Wanted: the bearing housing for a driven front wheel of a 66 kg delivery robot. The wheel overhangs a thin frame wall, and the motor sits inside.

All positions are along the axle, in mm outward from the robot's middle plane.

- Frame wall: 157 to 160, with a 44.2 mm hole and four M5 nuts on a 60 mm circle, at 45° to the vertical.
- Shaft: two 17 × 35 × 10 mm bearings at 180 to 190 and 221 to 231, pressed on the shaft and slid in from outside as one unit.
- Seal: 35 mm outside, 7 mm wide, at 236 to 243.
- A 26 mm motor coupling reaches out to 154 and must turn freely.
- Wheel centre: 295. One wheel may have to carry 350 N at a kerb.
- Room: 145 to 250; outside the wall, no more than 46 mm across.
- Rain and mud outside; 40 needed a year.

The shape is round throughout, so it is turned from 6061-T6 bar. Spigot and bearing seat come from one chucking, which keeps the wheel's axis true to the frame.

A 72 × 8 mm flange bears on the inside of the wall, and a 44 mm spigot carries the bearings out toward the wheel. The 35 mm bore runs from the open end to 180, where it steps down to 31 mm. That shoulder stops the inner bearing, and the smaller bore still clears the 26 mm coupling. A circlip groove at 231 shuts the shaft unit in, and the seal sits beyond it.

The wall is 4.5 mm thick round the bearings. At the step, one wheel's load gives 350 × 115 mm = 40 N·m, or about 8 MPa, which leaves plenty for shocks. Four 5.5 mm holes take the flange screws, and the piece is anodised against mud and rain.

The part in build123d (millimetres):

```python
"""Front housing."""

import math
from build123d import *

FRAME_T = 3
FRAME_Y = 160
WALL_Y = FRAME_Y - FRAME_T
CLEAR = {3: 3.4, 4: 4.5, 5: 5.5, 6: 6.6}
LEAD = 0.5  # lead-in chamfer
B6003 = (17, 35, 10)
B3303 = (17, 47, 22.2)
CLIPS = {15: (14.3, 1, 1.1), 17: (16.2, 1, 1.1), 40: (37.5, 1.75, 1.85), 35: (37, 1.5, 1.6), 47: (49.5, 1.75, 1.85), 62: (65, 2, 2.15)}  # DIN 471 and 472: groove, ring, slot
OUTER_BEARING = 221
BEARING_CLIP = OUTER_BEARING + B6003[2]
INNER_BEARING = {"front": 180, "middle": 190, "rear": BEARING_CLIP - B3303[2]}
HOUSING_Y = (149, 244)
HOUSING_D = 44
HOUSING_FLANGE = 72
HOUSING_PCD = 60


def polar(radius, degrees):
    return radius * math.cos(math.radians(degrees)), radius * math.sin(math.radians(degrees))


def circles(points, d):
    with BuildSketch() as sketch:
        with Locations(*points):
            Circle(d / 2)
    return sketch.sketch


def steps(start, *lands, lead=(0, 0)):
    """Points (r, z) of a stepped shaft or bore from lands (diameter, up to z); lead chamfers its ends, negative in a bore."""
    points = []
    for d, end in lands:
        points += [(d / 2, start), (d / 2, end)]
        start = end
    (r0, z0), (r1, z1) = points[0], points[-1]
    first = [(r0 - lead[0], z0), (r0, z0 + abs(lead[0]))] if lead[0] else [points[0]]
    last = [(r1, z1 - abs(lead[1])), (r1 - lead[1], z1)] if lead[1] else [points[-1]]
    return first + points[1:-1] + last


def ring(bore, d, z0, z1, lead=0.0):
    """Outside and bore of a plain ring."""
    return steps(z0, (d, z1), lead=(lead, lead)), steps(z0, (bore, z1), lead=(-lead, -lead))


def turned(section):
    """A body about Z from its outside and its bore (or none), both as points (r, z) with z rising."""
    outside, bore = section
    with BuildPart() as part:
        with BuildSketch(Plane.XZ):
            Polygon(*outside, *(bore or [(0, outside[0][1]), (0, outside[-1][1])])[::-1], align=None)
        revolve(axis=Axis.Z)
    return part.part


HOUSING_HOLES = [polar(HOUSING_PCD / 2, 45 + 90 * k) for k in range(4)]


def groove(d, start, way=1):
    """A circlip's groove as (diameter, from, to); the ring bears on the face at start."""
    return (CLIPS[d][0], *sorted((start, start + way * CLIPS[d][2])))


def groove_room(d, cut):
    return turned(ring(*sorted((cut[0], d + math.copysign(1, d - cut[0]))), *cut[1:]))


def front_housing_section():
    return (steps(HOUSING_Y[0], (HOUSING_FLANGE, WALL_Y), (HOUSING_D, HOUSING_Y[1]), lead=(0, 1)),
            steps(HOUSING_Y[0], (B6003[1] - 4, INNER_BEARING["front"]), (B6003[1], HOUSING_Y[1]), lead=(0, -LEAD)))


with BuildPart() as part:
    add(turned(front_housing_section()))
    add(groove_room(35, groove(35, BEARING_CLIP)), mode=Mode.SUBTRACT)
    extrude(Plane.XY.offset(HOUSING_Y[0]) * circles(HOUSING_HOLES, CLEAR[5]), amount=10, mode=Mode.SUBTRACT)

result = part.part
```
